- Each cleaning robot has two of these on its underside. They take 19 V and 0.6 A from the dock's sprung pins, which press from below.
- The dock needs a flat face of 22 x 16 mm.
- Datum: centre of the seat, a flat plastic pad of about 28 x 22 mm. The floor of the robot is 2.3 mm thick there, and may have openings where the contact needs them.
- A supply wire is soldered on inside the robot, above that floor.
- The face slides over the dock's pins and runs 11 mm above wet, mopped floors. It must not catch or come loose.
- Quantity: 120,000 a year.

A flat face, a hold on the floor and a soldering place can all come from one piece of strip, so this is a progressive-die stamping in 0.4 mm brass, nickel plated against damp.

The plate is 22 x 16 mm with corners of 1 mm radius. A tab 5 mm wide rises from the middle of each short side, passes through the 2.3 mm floor, and is folded inward for 4.2 mm on top of it. The two folds clamp the plate without screws or glue, and either one takes the wire. The tabs are folded only after the contact is in place, since it could not go in otherwise.

Notches 0.6 mm wide beside each tab keep the bend from tearing into the plate. One tab has 5 x 0.4 = 2 mm² of section, so 0.6 A is only 0.3 A/mm².

CAD program (build123d, mm):

```python
"""Charging contact, with its tabs folded. The origin is the middle of the face that meets the pins, 0.4 below the seat; +z points up into the robot."""

from build123d import *

CONTACT = (22, 16)
CONTACT_T = 0.4
CONTACT_RADIUS = 0.4
CONTACT_RELIEF = 0.6
CONTACT_TAB = (5, 2.3, 4.2)  # width, rise through the floor, length that is folded down on it


def rect(x0, x1, y0, y1, r=0):
    with BuildSketch() as s:
        with Locations(((x0 + x1) / 2, (y0 + y1) / 2)):
            RectangleRounded(abs(x1 - x0), abs(y1 - y0), r) if r else Rectangle(abs(x1 - x0), abs(y1 - y0))
    return s.sketch


def twin(outline):
    """The outline at both ends of the contact."""
    with BuildSketch() as s:
        add(outline)
        mirror(about=Plane.YZ)
    return s.sketch


def straight(outline, z0, z1, mode=Mode.ADD):
    extrude(Pos(0, 0, z0) * outline, amount=z1 - z0, dir=(0, 0, 1), mode=mode)


def along_y(outline, y0, y1, mode=Mode.ADD):
    """Extrudes an outline that is drawn in (x, z)."""
    extrude(Plane.XZ.offset(-y0) * outline, amount=y1 - y0, dir=(0, 1, 0), mode=mode)


CONTACT_FLAT = CONTACT[0] / 2 - CONTACT_T - CONTACT_RADIUS


def contact_with(tabs):
    """The contact's plate, and its two tabs of that section."""
    (x, y), half = (size / 2 for size in CONTACT), CONTACT_TAB[0] / 2
    with BuildPart() as p:
        straight(rect(-x, x, -y, y, 1) - twin(rect(CONTACT_FLAT - CONTACT_RELIEF, x + 1, -half - CONTACT_RELIEF, half + CONTACT_RELIEF)), 0, CONTACT_T)
        along_y(tabs, -half, half)
    return p.part


x, t, (_, rise, fold) = CONTACT[0] / 2, CONTACT_T, CONTACT_TAB
loop = rect(-x, x, 0, rise + 2 * t, CONTACT_RADIUS + t) - rect(t - x, x - t, t, t + rise, CONTACT_RADIUS)

result = contact_with(loop - rect(fold - CONTACT_FLAT, CONTACT_FLAT - fold, 2 * t, 2 * rise))
```
